- Closes the mouth of a motor's stator slot, so that no wire can touch the core or fall into the bore.
- Needed: 24 a motor, 240,000 a year.
- Slot, measured from the stator's axis: from 30 to 42 mm, 4 mm wide at its inner end and 7.2 mm at its outer end, with 1.2 mm corners. A 2.2 mm wide mouth opens into the 58 mm bore, where the rotor turns.
- Core: 70 mm long.
- Slot liner: 0.25 mm thick; covers the walls from 31.2 mm outward and leaves the mouth bare.
- Wires: 105 in each slot, 0.56 mm enamelled copper, bent over the core's edges at both ends.
- Supply 230 or 400 V.
- The wedge goes in along the slot with the coils; the wound stator is then dipped in varnish.

The liner leaves bare steel on both sides of the mouth, and a 0.56 mm wire passes easily through 2.2 mm. The wedge has to cover both.

I cut it from 0.25 mm polyester film and fold it into a channel. A solid wedge would take room from the copper; the film takes one layer. It insulates, and the varnish bonds it to the wires.

The channel's back lies across the mouth. Its legs run outward to 34 mm from the axis, inside the liner, so the two films overlap by 34 - 31.2 = 2.8 mm and leave no path to the steel. The legs spread with the slot to about 4.6 mm over their edges, too wide to slip out through the mouth.

The length is 75 mm. That leaves 2.5 mm standing out at each end of the core, where the wires bend over a sharp stamped edge.

The part in OpenSCAD (millimetres):

```openscad
// Slot wedge.

$fn = 96;

CORE_H = 70;
SLOT = [[30, -2], [42, -3.6], [42, 3.6], [30, 2]];
SLOT_R = 1.2;
FILM = 0.25;
CUFF = 2.5;
WEDGE_TO = 34;

layer = 1;

// A stator slot, less so many layers of film.
module slot(films = 0) {
    r = SLOT_R - films * FILM;
    offset(r = r)
        offset(delta = -r)
            offset(delta = -films * FILM)
                polygon(SLOT);
}

module channel() {
    half_w = SLOT[2][1];
    translate([0, 0, -CUFF])
        linear_extrude(height = CORE_H + 2 * CUFF)
            intersection() {
                difference() {
                    slot(layer);
                    slot(layer + 1);
                }
                translate([0, -half_w])
                    square([WEDGE_TO, 2 * half_w]);
            }
}

channel();
```
